- 60 a year, for the base of a motion simulator that plugs into the mains.
- The piece holds the mains inlet, a panel of computer sockets and the outlet of a pendant's lead, upright on the base frame's side tube and just behind a removable cover.
- Datum: the lead's centre, 19 mm above the tube's top face. All centres lie on that level.
- Sockets: centre 55 mm along, body 54 x 27.4 mm, M4 screws 34 mm either side of centre.
- Inlet: centre 145 mm along, body 62 x 27.4 mm, M4 screws 39 mm either side.
- Lead: a push-in grommet for an 11 mm hole.
- The frame's earth wire ends here too, on an M4 screw at the inner face. Frame and piece are painted once they are welded.
- The cover's opening runs from −14 to 194 mm and up to 16 mm above the centres; no gap may show round it. The cover's roof is 25 mm above the centres. Its wall stands on the tube, 1 mm in front of the piece.
- Load: plugs pushed and pulled by hand. Indoors.

Everything here is holes in a flat plate, so I laser it from 4.76 mm S235 and weld its lower edge to the tube, on the inner side only: a bead in front would hold the cover's wall off the tube. That weld also makes it a sound earth point, provided that the earth screw's thread and a 12 mm patch round it on the inner face are masked before painting. The thickness lets M4 be tapped straight into the plate, with nearly seven turns, so no loose nuts are needed behind it.

The plate is 234 mm long and 41 mm high. It reaches 6 mm past the cover's opening at the top and at the inlet's end, and 20 mm at the lead's end, where the earth screw sits hidden behind the cover. Its top stays 3 mm under the cover's roof.

The two windows are 0.3 mm larger than the bodies on each side. Under them a 5 mm strip is left, which the tube backs up once it is welded. The lead's hole is 11 mm for its grommet, and the upper corners are rounded to 4 mm.

CAD program (build123d, mm):

```python
"""Inlet plate."""

import math
from typing import NamedTuple
from build123d import *

TUBE = 50
PLATE = 4.76
FOOT_H = 16
PAD_H = 3
FRAME_Z = FOOT_H + PAD_H
FRAME_TOP = FRAME_Z + TUBE
LEAD_HOLE = 11
INLET_Y = 95
INLET_Z = 88
SOCKETS_Y = 5
PENDANT_LEAD_Y = -50
UP, DOWN, RIGHT, LEFT, FRONT, REAR = (Vector(v) for v in ((0, 0, 1), (0, 0, -1), (1, 0, 0), (-1, 0, 0), (0, 1, 0), (0, -1, 0)))
SIDES = (-1, 1)
PITCH = {3: 0.5, 4: 0.7, 5: 0.8, 6: 1, 8: 1.25, 10: 1.5, 12: 1.75, 16: 2}


def sin(angle):
    return math.sin(math.radians(angle))


def tan(angle):
    return math.tan(math.radians(angle))


def rounded_edges(points, radii, closed):
    """Lines through the points, with an arc of its radius in each corner."""
    corners = []
    for k, (p, r) in enumerate(zip(points, radii)):
        if not r:
            corners.append((p, None, p))
            continue
        a, b = (points[k - 1] - p).normalized(), (points[(k + 1) % len(points)] - p).normalized()
        half = a.get_angle(b) / 2
        corners.append((p + a * r / tan(half), p + (a + b).normalized() * r * (1 / sin(half) - 1), p + b * r / tan(half)))
    edges = []
    for k, (start, middle, end) in enumerate(corners):
        if middle is not None:
            edges.append(Edge.make_three_point_arc(start, middle, end))
        following = corners[(k + 1) % len(corners)][0]
        if (closed or k < len(corners) - 1) and (following - end).length > 1e-6:
            edges.append(Edge.make_line(end, following))
    return edges


def outline(*corners):
    """A face from corners (x, y) or (x, y, radius)."""
    face = Face(Wire(rounded_edges([Vector(c[0], c[1]) for c in corners], [c[2] if len(c) > 2 else 0 for c in corners], True)))
    return face if face.normal_at().Z > 0 else -face


def oblong(x0, x1, y0, y1, radius=0):
    return outline((x0, y0, radius), (x1, y0, radius), (x1, y1, radius), (x0, y1, radius))


def disc(x, y, diameter):
    return Face(Wire.make_circle(diameter / 2, Plane((x, y, 0))))


def cut_out(face, *windows):
    with BuildSketch() as sketch:
        add(face)
        for window in windows:
            add(window, mode=Mode.SUBTRACT)
    return sketch.sketch.face()


class Bore(NamedTuple):
    """A drilled hole. With a thread, d is its size; a blind thread is drilled three pitches deeper. takes names what is set in it."""
    at: tuple
    along: tuple
    d: float
    depth: float
    pitch: float = 0
    blind: bool = False
    countersink: float = 0
    takes: str = ""


def tapped(at, along, d, depth, blind=False):
    return Bore(at, along, d, depth, PITCH[d], blind)


def drill(bores):
    """Takes the holes out of the part that is being built."""
    tools = []
    for b in bores:
        tools.append(Solid.make_cylinder(b.d / 2, b.depth + 1, Plane(Vector(b.at) - Vector(b.along), z_dir=b.along)))
        if b.blind:
            tools[-1] += Solid.make_cylinder((b.d - b.pitch) / 2, b.depth + 3 * b.pitch, Plane(b.at, z_dir=b.along))
        if b.countersink:
            tools[-1] += Solid.make_cone(b.countersink / 2 + 0.5, 0, b.countersink / 2 + 0.5, Plane(Vector(b.at) - Vector(b.along) * 0.5, z_dir=b.along))
    add(tools, mode=Mode.SUBTRACT)


class Sheet:
    """A folded sheet: a base face on z = 0, and flanges. Outlines run to the sharp corners of the underside."""

    def __init__(self, thickness, face):
        self.t = self.r = thickness
        self.faces, self.folded, self.unfolded, self.bends, self.strips, self.knees = [face], [Location()], [Location()], [], [], []

    def hinge(self, a, b):
        return Location((a[0], a[1], 0), (0, 0, math.degrees(math.atan2(b[1] - a[1], b[0] - a[0]))))

    def flange(self, a, b, angle, face, on=0, past=5, relief=None):
        """Adds a flange to the left of the edge a to b. Its face has x along that edge and y away from it; a positive angle folds up.
        Beyond a relief at the edge's end, the face may reach below the fold."""
        t, r, edge, length = self.t, self.r, self.hinge(a, b), math.dist(a, b)
        back = (r + t * (angle > 0)) * tan(abs(angle) / 2)
        allowance = math.radians(abs(angle)) * (r + 0.38 * t)
        self.faces[on] = self.faces[on].cut(edge * oblong(-past, length + past, -back, 1)).face()
        face = face.cut(oblong(-(relief or length), length + (relief or length), -50, back))
        flat = self.unfolded[on] * edge
        ends = lambda shape, y: [(e.bounding_box().min.X, e.bounding_box().max.X) for e in shape.edges() if all(abs((e @ u).Y - y) < 1e-4 for u in (0, 1))]
        spans = [(max(p[0], c[0]), min(p[1], c[1])) for p in ends(edge.inverse() * self.faces[on], -back) for c in ends(face, back)]
        spans = [(x0, x1) for x0, x1 in spans if x1 > x0]
        for x0, x1 in spans:
            section = Plane.XZ.offset(back) * oblong(x0, x1, 0, t)
            axis = Axis((0, -back, r + t if angle > 0 else -r), (math.copysign(1, angle), 0, 0))
            self.knees.append(self.folded[on] * edge * Solid.revolve(section, abs(angle), axis))
            self.strips.append(flat * oblong(x0, x1, -back, allowance - back))
        line = [(flat * Pos(x, allowance / 2 - back)).position for x in (min(spans)[0], max(spans)[1])]
        self.bends.append((*line, angle))
        self.faces.append(face)
        self.folded.append(self.folded[on] * edge * Rot(angle, 0, 0))
        self.unfolded.append(flat * Pos(0, allowance - 2 * back))
        return len(self.faces) - 1

    def fold(self):
        add([*[at * Solid.extrude(f, UP * self.t) for at, face in zip(self.folded, self.faces) for f in face.faces()], *self.knees])


INLET_BODY = 62
INLET_FLANGE = 92
SOCKETS_BODY = 54
SOCKETS_FLANGE = 82
PANEL_H = 27.4
INLET_SCREWS = [y + s * (flange / 2 - 7) for y, flange in ((INLET_Y, INLET_FLANGE), (SOCKETS_Y, SOCKETS_FLANGE)) for s in SIDES]
INLET_SPAN, BASE_EARTH = (PENDANT_LEAD_Y - 14, INLET_Y + INLET_FLANGE / 2 + 3), (PENDANT_LEAD_Y - 24, 8)
INLET_PLATE_HOLES = [tapped((*p, PLATE), DOWN, 4, PLATE) for p in (*[(y, 0) for y in INLET_SCREWS], BASE_EARTH)]


def inlet_plate_sheet():
    """It stands on the right side tube behind the cover, with cut-outs for an IEC 60320 C20 inlet, the computer's sockets and the pendant's lead.
    It is drawn lying on its inner face, with y as its height. The origin is level with the centres, 50 mm from the lead's centre toward the inlet"""
    low, rear, front = FRAME_TOP - INLET_Z, BASE_EARTH[0] - 10, INLET_SPAN[1] + 6
    windows = [oblong(y - long / 2 - 0.3, y + long / 2 + 0.3, -PANEL_H / 2 - 0.3, PANEL_H / 2 + 0.3, 2) for y, long in ((INLET_Y, INLET_BODY), (SOCKETS_Y, SOCKETS_BODY))]
    return Sheet(PLATE, cut_out(outline((rear, low), (front, low), (front, 22, 4), (rear, 22, 4)), *windows, disc(PENDANT_LEAD_Y, 0, LEAD_HOLE)))


sheet = inlet_plate_sheet()
bores = INLET_PLATE_HOLES
mirrored = False

with BuildPart() as part:
    sheet.fold()
    if bores:
        drill(bores)
    if mirrored:
        mirror(about=Plane.YZ, mode=Mode.REPLACE)

result = part.part
```
